This is the insulating body of a hollow-shaft potentiometer, 100,000 a year. Millimetres from shaft axis and board top; front is −x.
- Hold 0.2 thick brass terminals, undersides at z 0.5, whose contacts reach z 0.95: a ring of radius 2.65…3.45 and 0.5 dots at (−5.1, ±2.5).
- Carry hot-cured carbon prints at z 0.95, out to radius 4.9, with tails in front to x −5.8.
- Enter board holes: 5.1 on the axis, 2.5 at (−5.5, ±4.25), 1.6 deep.
- Guide a 4.6 rotor hub ending at z 0.4; stop it 0.1 lower; pass a 4 shaft.
- Hold the cover: 0.45 walls inside x −6.5…5.5, y ±5.5, corners cut 1×1 in front, 3.5×2.9 behind; side windows up to z 0.95 at x −6…−4.9 and −1…2; side slots at z 0.5…0.9, x −3.85…−2.05 and 2.9…4.5.
- Bear 9.8 N on the cover, at −20…70 °C.

Hot curing and brass inserts point to PPS-GF40, injection moulded round the terminals. The top is one flat face at 0.95 mm, so a print screen can lie on it, and 0.25 mm of plastic insulates the buried brass from the carbon. Six 0.5 mm holes underneath are left by mould pins that hold the contacts up against the steel.

The hub runs in a 4.8 mm bore, 0.1 mm of play a side. A step at 0.3 mm, open to 4.3 mm, stops it and lets the shaft through. A 4.95 mm boss centres the base in the board; two 0.95 mm pins fit loosely in front. They do not key it: turned half round, they drop into the board's 3.3 mm mounting holes at (6.4, ±4.1), 0.91 mm off centre where 1.17 mm is free. Whoever places it must go by the legs, three in front and one behind.

Four lugs fill the cover's windows and carry its load. Four barbs reach 0.2 mm into its slots. Their tops slope for an easy push, and their undersides slope slightly, which wedges the cover down on the lugs.

The part in FreeCAD (millimetres):

```python
"""Base."""

from math import cos, pi, radians, sin, tan

import FreeCAD as App
import Part
from FreeCAD import Vector

FRONT, REAR, WIDTH = -6.5, 5.5, 11
HEIGHT = 2.2
FRONT_CHAMFER, REAR_CHAMFER_X, REAR_CHAMFER_Y, REAR_R = 1, 3.5, 2.9, 0.9
DRAFT = 1
BORE_D = 4.8
WALL = 0.45
WINDOWS = [(-5.45, 1.1), (0.5, 3)]  # middle and length along x; their tops sit on the base's lugs
SLOT_Z = 0.5
SIDE_SLOT = (-2.95, 1.8)
REAR_SLOT = (3.7, 1.6)
BASE_T, LUG_PLAY = 0.95, 0.1
GAP, BARB, BARB_Z, BARB_ANGLE = 0.05, 0.25, 0.55, 40
SLOT_PLAY = 0.3  # at each end of a barb, since the slanted walls move along x as they open
BOSS_D, BOSS_H, BOSS_BORE, STEP_Z = 4.95, 0.6, 4.3, 0.3
PIN_X, PIN_SPAN, PIN_D, PIN_H = -5.5, 8.5, 0.95, 1
SUPPORT_D, SUPPORTS = 0.5, 4  # left by the mould's pins under the contacts
LEG_PITCH, LEG_W, ROOT_W, LEG_T, TIE_W = 2.5, 0.8, 1.2, 0.2, 0.6
FRAME_Z, FRONT_KNEE = 0.5, -6.65
REAR_KNEE = 5.5
HEAD_X, HEAD_L, HEAD_W, CONTACT_D = -5.1, 1.3, 1.6, 0.5  # end terminal's anchor and contact
RING_IN, RING_OUT, RIM_R = 2.65, 3.45, 3.9  # collector and its buried rim
RING_R = (RING_IN + RING_OUT) / 2
EMBOSS_H = BASE_T - FRAME_Z - LEG_T
LEG_Y = (LEG_PITCH, 0, -LEG_PITCH)  # ground, output, supply
CONTACTS = [(HEAD_X, y) for y in LEG_Y[::2]]
PINS = [(PIN_X, PIN_SPAN / 2), (PIN_X, -PIN_SPAN / 2)]


def both_sides(half):
    """Corners of an outline that is symmetric about the x axis."""
    return [(x, -y) for x, y in half] + half[::-1]


def body_outline(inset):
    """The outline with its rear corners still sharp."""
    corners = both_sides([(FRONT, WIDTH / 2 - FRONT_CHAMFER), (FRONT + FRONT_CHAMFER, WIDTH / 2),
                          (REAR - REAR_CHAMFER_X, WIDTH / 2), (REAR, WIDTH / 2 - REAR_CHAMFER_Y)])
    polygon = Part.makePolygon([Vector(x, y, 0) for x, y in corners + corners[:1]])
    return Part.Face(polygon).makeOffset2D(-inset).Wires[0]


def upright_edges(shape):
    return [e for e in shape.Edges if abs(e.tangentAt(e.FirstParameter).z) > 0.5]


def plate(inset):
    solid = Part.Face(body_outline(inset)).extrude(Vector(0, 0, BASE_T))
    return solid.makeFillet(REAR_R - inset, [e for e in upright_edges(solid) if e.CenterOfMass.x > 0])


def crossbars(spans, play, height):
    """Bars across the whole width, each given by its middle and length along x."""
    return Part.makeCompound([
        Part.makeBox(length - 2 * play, WIDTH, height, Vector(x - length / 2 + play, -WIDTH / 2, 0))
        for x, length in spans])


def drafted_post(x, y, d, h):
    """A round post that narrows downwards from the base's underside."""
    return Part.makeCone(d / 2, d / 2 - h * tan(radians(DRAFT)), h, Vector(x, y, 0), Vector(0, 0, -1))


def leg(start, end, width):
    """The flat part of a leg, at the height of the lead frame."""
    return Part.makeBox(end - start, width, LEG_T, Vector(start, -width / 2, FRAME_Z))


def embossed(metal, x, d):
    """The metal with a round contact raised to the base's top."""
    def cone(z):
        return Part.makeCone(d / 2 + EMBOSS_H, d / 2, EMBOSS_H, Vector(x, 0, z))

    return metal.fuse(cone(FRAME_Z + LEG_T)).cut(cone(FRAME_Z))


def make_end_terminal():
    head = leg(HEAD_X - HEAD_L / 2, HEAD_X + HEAD_L / 2, HEAD_W)
    head = head.makeFillet(LEG_T, upright_edges(head))
    return embossed(head.fuse(leg(FRONT_KNEE, HEAD_X, ROOT_W)), HEAD_X, CONTACT_D)


def make_collector():
    """A disc with a front and a rear leg, and two ties that end in the side lugs."""
    metal = Part.makeCylinder(RIM_R, LEG_T, Vector(0, 0, FRAME_Z)).multiFuse([
        leg(FRONT_KNEE, HEAD_X - HEAD_L / 2, ROOT_W),
        leg(FRONT_KNEE, 0, LEG_W),
        leg(0, REAR_KNEE, LEG_W),
        leg(-TIE_W / 2, TIE_W / 2, WIDTH)]).removeSplitter()
    return embossed(metal, 0, 2 * RING_OUT).cut(Part.makeCylinder(RING_IN, HEIGHT))


def base_body():
    """The base without the room that the terminals take."""
    # Plate, with lugs that fill the cover's windows
    lugs = crossbars(WINDOWS, LUG_PLAY, BASE_T).common(plate(GAP))
    body = plate(WALL + GAP).fuse(lugs)
    body = body.multiFuse([Part.makeCylinder(PIN_D / 2, BASE_T, Vector(x, y, 0)) for x, y in PINS])
    # Four barbs: a lead-in on top, and an underside that slopes a little and wedges the cover down on the lugs
    under, over = BARB * (BARB_Z - SLOT_Z) / (BARB - GAP), BARB / tan(radians(BARB_ANGLE))
    sections = [body_outline(WALL + GAP - out).translated(Vector(0, 0, z))
                for z, out in ((BARB_Z - under, 0), (BARB_Z, BARB), (BARB_Z + over, 0))]
    barbs = Part.makeLoft(sections, True, True).common(crossbars((SIDE_SLOT, REAR_SLOT), SLOT_PLAY, HEIGHT))
    body = body.fuse(barbs)
    # Boss and pins that enter the board
    body = body.multiFuse([drafted_post(0, 0, BOSS_D, BOSS_H)]
                          + [drafted_post(x, y, PIN_D, PIN_H) for x, y in PINS]).removeSplitter()
    # The rotor's lower bearing; its step keeps the wiper from being crushed
    body = body.cut(Part.makeCylinder(BOSS_BORE / 2, HEIGHT + BOSS_H, Vector(0, 0, -BOSS_H)))
    body = body.cut(Part.makeCylinder(BORE_D / 2, BASE_T - STEP_Z, Vector(0, 0, STEP_Z)))
    # Holes of the pins that hold the contacts against the mould's face
    angles = [2 * pi * i / SUPPORTS for i in range(SUPPORTS)]
    spots = [(RING_R * cos(a), RING_R * sin(a)) for a in angles] + CONTACTS
    for x, y in spots:
        body = body.cut(Part.makeCylinder(SUPPORT_D / 2, BASE_T - LEG_T, Vector(x, y, 0)))
    return body


end_terminal, collector = make_end_terminal(), make_collector()
result = (base_body()
          .cut(collector)
          .cut(end_terminal.translated(Vector(0, LEG_PITCH, 0)))
          .cut(end_terminal.translated(Vector(0, -LEG_PITCH, 0)))
          .removeSplitter())
Part.show(result)
```
